Two of these beams span the roof of a machine bay. A travelling welding head hangs under them on a rail plate.

- They fit between a front and a rear beam, both 63.5 mm square, with 1,528 mm between their inner faces. Tops and undersides are level.
- The rail plate hangs from M10 screws that enter from below, two to each beam, 31.5 and 491.5 mm from the front end.
- The head hangs outside the pair, so one beam is pulled down by up to 1.2 kN and the other is pushed up by about 0.4 kN.
- One beam also carries a cylinder bracket on top, 906 mm from the front, which pushes along the beam with 1.2 kN. Braces join the other beam from below.
- The rails should sink by less than 1 mm under the head.
- Needed: 40 a year, all alike.

Stiffness matters here, not strength. A square S235 tube of 63.5 mm with a 6.35 mm wall has a second moment of area of about 0.74 million mm⁴. Even with the whole 1.2 kN at mid-span it sinks FL³/48EI = 0.6 mm. It also meets the front and rear beams flush, top and bottom, so the weld runs round a plain square end.

The wall takes the M10 threads directly. It gives about four turns; 1.2 kN on one screw is 1,200 / (π × 8.5 × 6.35) = 7 MPa on the thread's root. No nuts are needed inside a closed tube.

Both beams have the same two tapped holes in the underside, so one piece serves both places. Bracket and braces are welded on without holes. The tube is sawn square to 1,528 mm, drilled, tapped and welded in, then painted with the threads masked.

CAD program (FreeCAD, mm):

```python
"""Rail beam, along y as it lies in the bay: its front end is at y = -391.5, and z counts up from the tube's middle."""

import FreeCAD as App
import Part
from FreeCAD import Vector

TUBE = 63.5
TUBE_WALL = 6.35
BAY_Y = (-455, 1200)
BEAM_SPAN = (BAY_Y[0] + TUBE, BAY_Y[1] - TUBE)
RAIL_FIX = [(0, -360), (0, 100)]


def bar(size, r, ends):
    """A square bar along y between two levels, with its long edges rounded by r."""
    box = Part.makeBox(
        size, ends[1] - ends[0], size, Vector(-size / 2, ends[0], -size / 2)
    )
    long_edges = [e for e in box.Edges if abs(e.tangentAt(e.FirstParameter).y) > 0.99]
    return box.makeFillet(r, long_edges)


# Square tube
beam = bar(TUBE, 1.5 * TUBE_WALL, BEAM_SPAN).cut(
    bar(TUBE - 2 * TUBE_WALL, TUBE_WALL / 2, BEAM_SPAN)
)

# Rail fixing holes, through the bottom wall only
holes = [
    Part.makeCylinder(10 / 2, TUBE / 2, Vector(x, y, -TUBE / 2)) for x, y in RAIL_FIX
]

result = beam.cut(holes)
Part.show(result)
```
